At the outer end of each scrubbing roller on a pool robot, a toothed track has to turn the roller, with up to 6.2 N m if it stalls. Along the roller's axis, from the robot's middle plane, the roller's tube ends at 161 mm with a 51.6 mm bore, a 56 mm outside and two opposite notches 3.8 mm wide and 7.4 mm deep, and the loose rings on it end at 153 mm; the track runs from 165 to 189 mm at 10.5 mm pitch, 20 teeth to the turn, with teeth 3.3 mm high on a 4 mm web. A fixed 10 mm pin carries the pulley from an arm whose face is at 193 mm, and a separate guard ring with two barbs 3 mm wide snaps into its outer rim. The tube must flood and drain through it; 120,000 a year.

The pulley is its own bearing, wet and ungreased, so I mould it in acetal. Twenty grooves with 0.8 mm root radii take the track at 33.4 mm pitch radius.

A spigot enters the tube by 14 mm and centres it. Two keys beside it drop into the tube's notches and carry the torque: at 6.2 N m each takes about 117 N at 26.6 mm radius, some 8 MPa on the tube's 2.2 mm wall. A collar round the tube's end reaches back to 153.7 mm, where it keeps the track off the rings and the rings on the tube.

The hub is bored 10.4 mm for the pin and stops 0.7 mm short of the arm. Five ribs join it to the rim, and between them five 11 mm holes let water and air through. Two windows in the grooves catch the guard ring's barbs; slides core them.

The model, in build123d:

```python
"""End pulley."""

import math
from functools import cache
from build123d import *

DRAFT = 0.6
ROOT = 0.8  # radius at the roots of the track's grooves
PITCH = 10.5
TRACK_OUT = 189
TRACK_WEB = 4
TOOTH_H = 3.3
END_TEETH, DRIVE_TEETH, WHEEL_TEETH = 20, 16, 28
END_R, DRIVE_R, WHEEL_R = (n * PITCH / (2 * math.pi) for n in (END_TEETH, DRIVE_TEETH, WHEEL_TEETH))
TUBE_D = 56
TUBE_OUT = 161
TUBE_MOUTH = 51.6
KEY_W = 5
PULLEY_FLOOD = (5, 11, 17)
FLANGE_SEAT, FLANGE_BARB = TRACK_OUT + 1, (3, 1.8, 0.5)  # two barbs snap a flange into windows of its pulley's rim: width, length, height
AXLE_D = 10
ARM_IN = 193


def tan(degrees):
    return math.tan(math.radians(degrees))


def polar(r, degrees):
    return r * math.cos(math.radians(degrees)), r * math.sin(math.radians(degrees))


def level(z):
    return Plane.XY.offset(z)


def ruled(*sections):
    """A solid from wire to wire."""
    return Solid.make_loft(sections, ruled=True)


class Boss(BasePartObject):
    """A round post of diameter d at its foot, which narrows by its draft; a negative height points down."""

    def __init__(self, d, height, draft=DRAFT, mode=Mode.ADD):
        way = Plane.XY if height > 0 else Plane((0, 0, 0), (1, 0, 0), (0, 0, -1))
        tip = d / 2 - abs(height) * tan(draft)
        super().__init__(Solid.make_cone(d / 2, tip, abs(height), way) if draft else Solid.make_cylinder(d / 2, abs(height), way), mode=mode)


class Bore(Boss):
    """A cored hole."""

    def __init__(self, d, depth, draft=0):
        super().__init__(d, depth, draft, Mode.SUBTRACT)


class Block(BasePartObject):
    """A drafted block, rib or pocket on a foot of length x width with corners of radius r."""

    def __init__(self, length, width, height, r=0, draft=DRAFT, mode=Mode.ADD):
        foot = Face.make_rect(length, width)
        foot = foot.fillet_2d(r, foot.vertices()) if r else foot
        block = Solid.extrude_taper(foot, (0, 0, abs(height)), draft) if draft else Solid.extrude(foot, (0, 0, abs(height)))
        super().__init__(block if height > 0 else block.mirror(Plane.XY), mode=mode)


class Turned(BasePartObject):
    """A round body from its section, as radius and height."""

    def __init__(self, *section, mode=Mode.ADD):
        super().__init__(Solid.revolve(Face(Wire.make_polygon([(r, 0, z) for r, z in section])), 360, Axis.Z), mode=mode)


def inside_edges(part):
    """The edges at which two faces of a solid meet in a sharp inside corner."""
    sides = {}
    for face in part.faces():
        for edge in face.edges():
            sides.setdefault(edge, []).append((face.normal_at(edge @ 0.5), edge % 0.5))
    return ShapeList(edge for edge, ((normal, way), *other) in sides.items() if other and normal.cross(way).dot(other[0][0]) > 0.5)


def toothed_rim(teeth, start, end):
    """A drum with grooves for the track's teeth; it narrows by its draft from start to end."""
    def outline(z, less):
        tip = teeth * PITCH / (2 * math.pi) - TRACK_WEB / 2 - less
        root, step, edges = tip - TOOTH_H - 0.4, 360 / teeth, []
        mouth, floor = math.degrees(3 / (tip + less)) + math.degrees(less / tip), math.degrees((1.9 + less) / root)
        for k in range(teeth):
            a, b, c, d, e, f = (Vector(*polar(r, k * step + turn), z) for r, turn in ((tip, -mouth), (root, -floor), (root, floor), (tip, mouth), (tip, step / 2), (tip, step - mouth)))
            groove = Wire.make_polygon([a, b, c, d], close=False)
            edges += [*groove.fillet_2d(ROOT, [v for v in groove.vertices() if Vector(v) in (b, c)]).edges(), Edge.make_three_point_arc(d, e, f)]
        return Wire(edges)
    return ruled(outline(start, 0), outline(end, abs(end - start) * tan(DRAFT)))


def root_radius(pitch_radius):
    return pitch_radius - TRACK_WEB / 2 - TOOTH_H - 0.4


def barb_windows():
    """Windows in two grooves of an end pulley, for its flange's barbs."""
    wide, long, _ = FLANGE_BARB
    with BuildPart() as windows:
        with Locations(level(FLANGE_SEAT - 1.95)), PolarLocations(END_R + 10, 2, 90):
            Block(2 * (END_R - root_radius(END_R) + 13), wide + 0.4, -long - 0.4, draft=0)
    return windows.part


@cache
def make_end_pulley():
    """Takes the track, and turns a roller tube by two keys on its spigot; water and air pass between its spokes."""
    web, rim, collar, spigot, end = TUBE_OUT + 0.2, root_radius(END_R) - 2.3, END_R, TUBE_MOUTH / 2, ARM_IN - 0.7
    with BuildPart() as pulley:
        add(toothed_rim(END_TEETH, web + 2.6, FLANGE_SEAT))
        Turned((0, web + 2.6), (rim - 0.3, web + 2.6), (rim, end), (0, end), mode=Mode.SUBTRACT)
        Turned((0, web), (spigot - 2.3, web), (spigot - 2.1, web - 14), (spigot - 0.6, web - 14), (spigot - 0.1, web - 13), (spigot + 0.04, web),
               (collar - 2.4, web), (collar - 2.2, web - 7.5), (collar - 0.2, web - 7.5), (collar, web + 2.6), (0, web + 2.6))
        with Locations(level(web + 2.6)):
            with Locations(Rot(0, 0, 45)):
                Boss(AXLE_D + 6, end - web - 2.6)
            with PolarLocations((rim + 7) / 2, PULLEY_FLOOD[0], 180 / END_TEETH):
                Block(rim - 6, 2.1, 22)
        fillet(inside_edges(pulley.part), 0.6)
        add(barb_windows(), mode=Mode.SUBTRACT)
        with Locations(level(web)), PolarLocations(TUBE_D / 2 - 1.4, 2, 90):
            Block(3.6, KEY_W - 1.4, -7)
        with Locations(level(end)):
            Bore(AXLE_D + 0.4, web + 2.6 - end, DRAFT)
        with Locations(level(web)), PolarLocations(PULLEY_FLOOD[2], PULLEY_FLOOD[0], 180 / END_TEETH + 180 / PULLEY_FLOOD[0]):
            Bore(PULLEY_FLOOD[1], 2.6)
    return pulley.part


result = make_end_pulley()
```
